A vacuum gripper lifts cartons of up to 20 kg by their tops, with up to 5 m/s² upward on top of gravity. Between its flat underside, 276 × 290 mm, and the carton it needs a soft seal that follows uneven board and tape.

Twenty-five suction valves stand in the underside, in a square grid of 56 mm pitch about its middle. Each has a head 10 mm across flats and 2.5 mm high, must be reachable with a socket, and shuts by itself when it draws free air. Four 16 mm bores, which join the gripper's inner chambers, also open in the underside: 84 mm to either side of the middle along the 276 mm, and 28 mm along the 290 mm. Nothing else closes them, so the seal must. The smallest carton has a 250 mm square top, and the vacuum is 40 kPa. The seal wears, so it must be cheap to replace. First fitting takes 300 a year.

One common chamber would lose its vacuum as soon as a small carton left part of it open. The pad therefore gives every valve a cell of its own, 36 mm across, which also leaves room for a socket round the 10 mm head.

Picked 13 mm off centre, a 250 mm top covers four cells each way, as they span 204 mm; centred, it covers three. Sixteen cells hold 16 × 1,018 mm² × 0.04 MPa = 650 N, against 20 × (9.81 + 5) = 296 N needed.

Between cells 20 mm of foam remain, and 8 mm at the outer edge. Each of the four bores comes midway between four cells, 39.6 mm from their centres, so 13.6 mm of foam parts it from each cell. The glue must be unbroken round it, or the chambers leak. The foam is closed-cell, since an open one would leak through its body. Its 25 mm thickness keeps the valve heads well away from the board and lets the face follow bumps. The pad is 276 mm square with 8 mm corners. It is laser-cut from sheet, with no tool to pay for, and glued on.

The part in OpenSCAD (millimetres):

```openscad
// Foam pad.

$fn = 96;

// Gripper
ports = 5;
pitch = 56;

// Foam
side = 276;
t = 25;
cell = 36;
corner = 8;

eps = 0.01;

module port_grid() {
    steps = [for (k = [0 : ports - 1]) (k - (ports - 1) / 2) * pitch];
    for (x = steps, y = steps)
        translate([x, y]) children();
}

module pad() {
    difference() {
        linear_extrude(height = t)
            offset(r = corner)
                square(side - 2 * corner, center = true);
        port_grid()
            translate([0, 0, -eps])
                cylinder(d = cell, h = t + 2 * eps);
    }
}

pad();
```
